When a hydraulic cylinder lets a load down, the oil from its base end must be metered. The part wanted is the moving element of that flow control: the flow itself pushes it against a spring and over two outlet windows.

- It slides in a 5 mm steel bore. Heights are from the floor that the spring stands on.
- A union with a 3 mm hole closes the bore at 19.5 mm. Oil enters there, and the part rests against it.
- Windows: 1.6 mm holes centred at 6.5 mm, open at rest. A step in the bore at 5 mm ends the travel.
- Bleed: one 0.55 mm hole at 3.55 mm, below the step, so it is never covered. It passes the pump's surplus.
- Spring: 3.1 mm outside, 11 mm long when solid, 5.7 N at 18.5 mm, 1.78 N/mm.
- Regulated flow: about 1.5 l/min, which the pump needs to pass when retracting. At 2.4 l/min the rod would exceed its 25 mm/s limit.
- Pressure up to 210 bar, mineral oil, -20 to +60 °C.
- Yearly need: 3,000.

A cup with a hole in its floor does both jobs: the hole measures the flow, and the rim closes the windows. At 12 mm long its rim rests at 7.5 mm, 0.2 mm clear of the windows, and covers them after 1.8 mm.

There the spring gives 5.7 + 1.8 × 1.78 = 8.9 N, which on 19.6 mm² is 4.5 bar. At that drop oil leaves at 32 m/s, so with a flow factor of 0.64 a 1.25 mm hole passes about 1.5 l/min. A 1.6 mm hole would pass 2.5 and break the speed limit; a 1.0 mm hole would pass 1.0 and choke normal retraction. Under a heavy load the bleed hole sets the flow: with the windows covered it still passes about 2.0 l/min at 210 bar, which is under the 2.4 limit. The floor is 1 mm thick, so the hole is shorter than it is wide and cold oil changes its flow less.

The 3.5 mm bore, 11 mm deep, takes the spring inside. Under a solid spool only 7.5 mm would be left, less than the spring's solid length.

It is turned from 42CrMo4, hardened against wear by fast oil, and ground to 4.985 mm. That leaves 0.015 mm of play, so it slides freely and leaks little.

CAD program (CadQuery, mm):

```python
"""Base spool. z = 0 is its open rim, which rests 7.5 mm above the floor that the spring stands on."""

import cadquery as cq

SPOOL_D, SPOOL_L, SPOOL_BORE, SPOOL_FLOOR = 5, 12, 3.5, 1
BASE_ORIFICE = 1.25
PILOT_PLAY = 0.015

orifice = BASE_ORIFICE

result = (
    cq.Workplane("XY")
    .circle((SPOOL_D - PILOT_PLAY) / 2)
    .extrude(SPOOL_L)
    .faces("<Z")
    .workplane()
    .hole(SPOOL_BORE, SPOOL_L - SPOOL_FLOOR)
    .faces(">Z")
    .workplane()
    .hole(orifice)
)
```
